- Links the roll axis of a robot's forearm to its tilting hand, and houses the gears that drive the hand.
- Datum: the wrist centre, where both axes cross; x forward along the roll axis, y along the tilt axis.
- Roll reducer: output face at x = -322, Ø196, seventeen M10 on a 165 mm circle; a nose of Ø72, 8 mm long, centres it in the body's bore.
- Tilt reducer: output face at y = 112, Ø180, ten M10 on a 150 mm circle, spread over the front 207°.
- Nested shafts come in along x, in bearings of Ø72, and meet mitre gears at x = -162. The driven shafts leave along y, also in Ø72.
- Spur gears at x = -162, -88 and 0, up to Ø72, Ø84 and Ø100, between y = 134 and 163, in grease.
- The hand swings ±125° and fills radius 110 about the tilt axis from y = 12 to 96. Its nose, round about the hand's own axis, widens from radius 69 at 112 mm from the datum, through 81 at 130 mm, to 100 at 152 mm.
- Peak loads: 3,000 N m about x, which also tilt the hand's bearings; 2,750 N m about y.
- 300 a year; IP54.

Everything must pass the swinging hand on one side, so the body is a neck, a bridge and a disc. Ductile iron, sand cast, gives that shape with its bores cored; the seats are then milled.

The neck tapers from Ø126 to Ø112 ahead of a 25 mm flange. Its front end is bevelled and rounded, which leaves the hand's nose 3 mm at full swing. The bridge is hollowed to radius 116, which leaves the hand 6 mm. It flares into a broad web, because the 3,000 N m twist it where it is narrowest; I estimate 110 MPa there, still to be tested.

The gear room is a shallow oval case on the outside, with a flat rim at y = 165 for a cover. Its floor is 20 mm thick over the tilt reducer's face.

Beside the case a gusset of the same depth runs on to x = 30, past the first two reducer screws of each side. It carries the tilting load from the disc into the web. Those screws are sunk in it.

The model, in CadQuery:

```python
"""Wrist body."""

import math
import cadquery as cq

FOREARM_LENGTH = 1190
FORE_NOSE = 797
STOCK = 3  # on the machined faces of castings
LEAD = 0.6  # lead-in chamfer of seats and shaft ends
M10_CLEAR = 11
POINT = 0.18
CUTTER = 10  # radius that facing leaves in corners


def far(y, x=0, z=0):
    return cq.Workplane(cq.Plane((x, y, z), (1, 0, 0), (0, 1, 0)))


def near(y, x=0, z=0):
    return cq.Workplane(cq.Plane((x, y, z), (1, 0, 0), (0, -1, 0)))


def front(x, y=0, z=0):
    return cq.Workplane(cq.Plane((x, y, z), (0, 1, 0), (1, 0, 0)))


def rear(x, y=0, z=0):
    return cq.Workplane(cq.Plane((x, y, z), (0, -1, 0), (-1, 0, 0)))


def polar(r, angle):
    return r * math.cos(math.radians(angle)), r * math.sin(math.radians(angle))


def outline(on, points):
    """A closed outline through corners (x, y) or (x, y, radius); the first one is sharp."""
    path = on.moveTo(*points[0])
    for before, p, after in zip(points, points[1:], [*points[2:], points[0]]):
        c = cq.Vector(p[0], p[1])
        if len(p) < 3:
            path = path.lineTo(c.x, c.y)
            continue
        a = (cq.Vector(before[0], before[1]) - c).normalized()
        b = (cq.Vector(after[0], after[1]) - c).normalized()
        reach = p[2] / math.tan(a.getAngle(b) / 2)
        start, end = c + a * reach, c + b * reach
        path = path.lineTo(start.x, start.y).tangentArcPoint((end.x, end.y), relative=False)
    return path.close()


def oval(on, x0, r0, x1, r1):
    """Two circles on the x axis, and the lines that touch both."""
    lean = math.degrees(math.acos((r0 - r1) / (x1 - x0)))
    (u0, v0), (u1, v1) = polar(r0, lean), polar(r1, lean)
    return (
        on.moveTo(x0 + u0, v0)
        .threePointArc((x0 - r0, 0), (x0 + u0, -v0))
        .lineTo(x1 + u1, -v1)
        .threePointArc((x1 + r1, 0), (x1 + u1, v1))
        .close()
    )


def blend(*sections):
    """A ruled loft through outlines."""
    return cq.Workplane(obj=cq.Solid.makeLoft([s.val() for s in sections], True))


def turned(on, profile, spots=((0, 0),)):
    """The solids that a profile of (radius, height) sweeps about the plane's normal at each spot."""
    tool = cq.Workplane("XZ").polyline(profile).close().revolve(360, (0, 0), (0, 1)).val()
    place = cq.Location(on.plane)
    return on.newObject([tool.moved(place * cq.Location((x, y, 0))) for x, y in spots])


def seat(on, d, depth):
    """A round seat with a lead-in chamfer."""
    r = d / 2
    return turned(on, [(0, 0), (0, -depth), (r, -depth), (r, -LEAD), (r + LEAD, 0)])


def drilled(on, spots, d, depth):
    """Plain holes with a flat end."""
    return on.pushPoints(spots).circle(d / 2).extrude(-depth)


def reamed(on, spots, d, depth):
    """Plain holes with a drill point."""
    return turned(on, [(0, 0), (d / 2, 0), (d / 2, -depth), (0, -depth - POINT * d)], spots)


class NOTCH:  # in the rim of a link: a gauge blade drops into the notches of both links where the axis is mastered
    wide, deep, inside, outside = 6, 6, 5, 5


class DOWEL:  # clocks each case and each carrier of a reducer to its link
    d, deep = 8, 10


def notch(on, r, angle):
    length = NOTCH.inside + NOTCH.outside + NOTCH.wide
    return on.center(*polar(r, angle)).slot2D(length, NOTCH.wide, angle).extrude(-NOTCH.deep)


class J4_REDUCER:
    face = 71
    out_pin = polar(82.5, 200)
    out_spots = [polar(82.5, a) for a in (45, 57.5, *(102.5 + 12.5 * k for k in range(7)), *(222.5 + 12.5 * k for k in range(8)))]


class J5_REDUCER:
    out_d, face = 180, 40
    out_pin = polar(75, 130)
    out_spots = [polar(75, 23 * (k - 4.5)) for k in range(10)]


J4_NOTCH = 45  # on the nose of the forearm


class WRIST:
    back = FORE_NOSE + J4_REDUCER.face - FOREARM_LENGTH
    flange, flange_r, bevels, neck, tip = 25, 103, (2, 5), (63, 56), -114
    bore, lip, side, floor, rim = 72, 69, 108, 132, 165
    case, wall, disc, clip = (49, 64), 11, 103, 126


class BRIDGE:
    foot, waist, half, knee, flare, wide = 48, 34, 54, 82, 45, 96
    hollow, fillet, web = 116, 15, (53, 102)


class GUSSET:
    top, end, lean = (50, 94), 30, 3


class SIDE:  # spur trains of J5 and J6 on the far side
    module, first, idler, last = 2, 34, 40, 48


IDLER_X = -SIDE.module * (SIDE.idler + SIDE.last) / 2
APEX = IDLER_X - SIDE.module * (SIDE.first + SIDE.idler) / 2  # where the bevel gears' axes meet
BEVEL_SEAT = 65  # from the apex to the first bearing
J5_CASE_Y = 72
CARRIER_Y = J5_CASE_Y + J5_REDUCER.face
SIDE_SCREWS = [
    *(polar(58.5, a) for a in (-90, -30, 30, 90)),
    *((APEX + u, v) for u, v in (polar(43.5, a) for a in (100, 180, 260))),
    (IDLER_X, 50.5),
    (IDLER_X, -50.5),
]
SIDE_DOWELS = [(-44, 54.5), (-126, -47)]


def wrist_shell():
    w, b, g = WRIST, BRIDGE, GUSSET

    # flange and neck
    start, root = w.back - STOCK, w.back + w.flange + STOCK
    bevel0, bevel1 = w.bevels[0] + STOCK, w.bevels[1] + STOCK
    neck = outline(cq.Workplane("XY"), [
        (start, 0), (start, w.flange_r - bevel0), (start + bevel0, w.flange_r),
        (root - bevel1, w.flange_r), (root, w.flange_r - bevel1),
        (root, w.neck[0], 8), (w.tip - 20, w.neck[1], 20), (w.tip, 38, 10), (w.tip, 0),
    ]).revolve(360, (0, 0), (1, 0))

    # bridge from the neck to the side
    bridge = blend(
        oval(far(0), APEX - 62, 40, APEX, b.foot),
        oval(far(b.waist), APEX - 42, 44, APEX + 12, b.foot + 2),
        oval(far(w.side), APEX, b.web[0], 0, b.web[1]),
    )
    for side in (-1, 1):
        flank = outline(front(w.back), [
            (-1, side * b.half), (b.knee, side * b.half, b.flare), (w.side, side * b.wide),
            (w.side, side * 120), (-1, side * 120),
        ]).extrude(450)
        bridge = bridge.cut(flank)
    hollow = outline(
        cq.Workplane("XY"), [(0, -1), (b.hollow, -1), (b.hollow, w.side, b.fillet), (0, w.side)]
    ).revolve(360, (0, 0), (0, 1))
    bridge = bridge.cut(hollow)

    web = oval(far(w.side), APEX, b.web[0], 0, b.web[1]).extrude(w.floor - w.side)

    gusset = blend(
        oval(far(w.floor), APEX, b.web[0], 0, b.web[1]),
        oval(far(w.rim + STOCK), APEX, g.top[0], 0, g.top[1]),
    ).cut(
        cq.Workplane("XY", origin=(0, 0, -120))
        .polyline([(g.end, w.floor - 1), (120, w.floor - 1), (120, 200), (g.end - g.lean, 200)])
        .close()
        .extrude(240)
    )

    case = oval(far(w.side), APEX, w.case[0], 0, w.case[1]).extrude(w.rim + STOCK - w.side)
    disc = outline(
        cq.Workplane("XY"), [(0, w.side), (w.disc, w.side, 2), (w.disc, w.floor, 8), (0, w.floor)]
    ).revolve(360, (0, 0), (0, 1))

    return neck.union(bridge).union(web).union(gusset).union(case).union(disc)


def wrist_room():
    """Shaft bores and the room of the side gears"""
    w = WRIST
    core = w.lip / 2 - STOCK
    neck_bore = outline(cq.Workplane("XY"), [
        (w.back - 30, 0), (w.back - 30, core), (APEX - BEVEL_SEAT + 5, core),
        (APEX - BEVEL_SEAT + 10, core + 6), (APEX + 37, core + 6, 10), (APEX + 37, 0),
    ]).revolve(360, (0, 0), (1, 0))
    cross_bore = turned(far(0, APEX), [
        (0, 0), (core + 5, 0), (core + 5, BEVEL_SEAT - 10), (core, BEVEL_SEAT - 5),
        (core, w.floor + 10), (0, w.floor + 10),
    ])
    gear_room = oval(far(w.floor), APEX, w.case[0] - w.wall, 0, w.case[1] - w.wall).extrude(w.rim - w.floor + 25)
    middle = far(w.side - 20).circle(27).extrude(60)
    return neck_bore.union(cross_bore).union(gear_room).union(middle)


w = WRIST
casting = wrist_shell().cut(wrist_room())

# faces of the flange
casting = casting.cut(rear(w.back - STOCK - 1).circle(w.flange_r + 4).extrude(-STOCK - 1))
casting = casting.cut(front(w.back + w.flange + STOCK + 1).circle(w.flange_r + 4).circle(72).extrude(-STOCK - 1))

# bearing seats of the neck
casting = casting.cut(seat(rear(w.back), w.bore, APEX - BEVEL_SEAT - w.back))
casting = casting.cut(rear(APEX - BEVEL_SEAT).circle(w.lip / 2).extrude(-8))

# rim and idler face
rim = far(w.rim, APEX / 2).rect(150 - APEX, 2 * w.disc).extrude(2 * STOCK).edges("|Y").fillet(CUTTER)
casting = casting.cut(rim)
casting = casting.cut(far(w.floor + 2, IDLER_X).circle(15).extrude(-3))

# bearing seats of the cross shaft
casting = casting.cut(seat(far(w.floor, APEX), w.bore, w.floor - BEVEL_SEAT))
casting = casting.cut(far(BEVEL_SEAT, APEX).circle(w.lip / 2).extrude(-8))
casting = casting.cut(far(w.clip + 2.65, APEX).circle(37.5).extrude(-2.65))

# seat of the J5 carrier
casting = casting.cut(near(w.side).circle(J5_REDUCER.out_d / 2).extrude(w.side - CARRIER_Y))

# notches and dowel holes of J4 and J5
casting = casting.cut(notch(rear(w.back), w.flange_r, 180 - J4_NOTCH))
casting = casting.cut(notch(near(w.side), w.disc, 90))
u, v = J4_REDUCER.out_pin
casting = casting.cut(reamed(rear(w.back), [(-u, v)], DOWEL.d, w.flange + 2))
u, v = J5_REDUCER.out_pin
casting = casting.cut(reamed(near(CARRIER_Y), [(u, -v)], DOWEL.d, DOWEL.deep + 2))

# fill and drain of the bevel gears
for side in (1, -1):
    on = cq.Workplane(cq.Plane((APEX, 48, side * BRIDGE.half), (1, 0, 0), (0, 0, side)))
    port = turned(on, [(0, 3), (11, 3), (5, -3), (5, -12), (4.5, -12), (4.5, -19), (0, -19)])
    casting = casting.cut(port)

# screw holes of the reducers
casting = casting.cut(drilled(front(w.back + w.flange), J4_REDUCER.out_spots, M10_CLEAR, w.flange))
casting = casting.cut(drilled(far(w.rim), J5_REDUCER.out_spots, 19, w.rim - w.floor + 1))
casting = casting.cut(drilled(far(w.floor - 1), J5_REDUCER.out_spots, M10_CLEAR, w.floor - 1 - CARRIER_Y))

# idler pin, M5 cover screws and cover dowels
casting = casting.cut(reamed(far(w.floor - 1), [(IDLER_X, 0)], 17, w.floor - 1 - CARRIER_Y))
tapped = [(0, 0), (2.5, 0), (2.5, -13), (2.1, -13), (2.1, -15.4), (0, -15.4 - POINT * 4.2)]
casting = casting.cut(turned(far(w.rim), tapped, SIDE_SCREWS))
casting = casting.cut(reamed(far(w.rim), SIDE_DOWELS, 5, 11))

result = casting
```
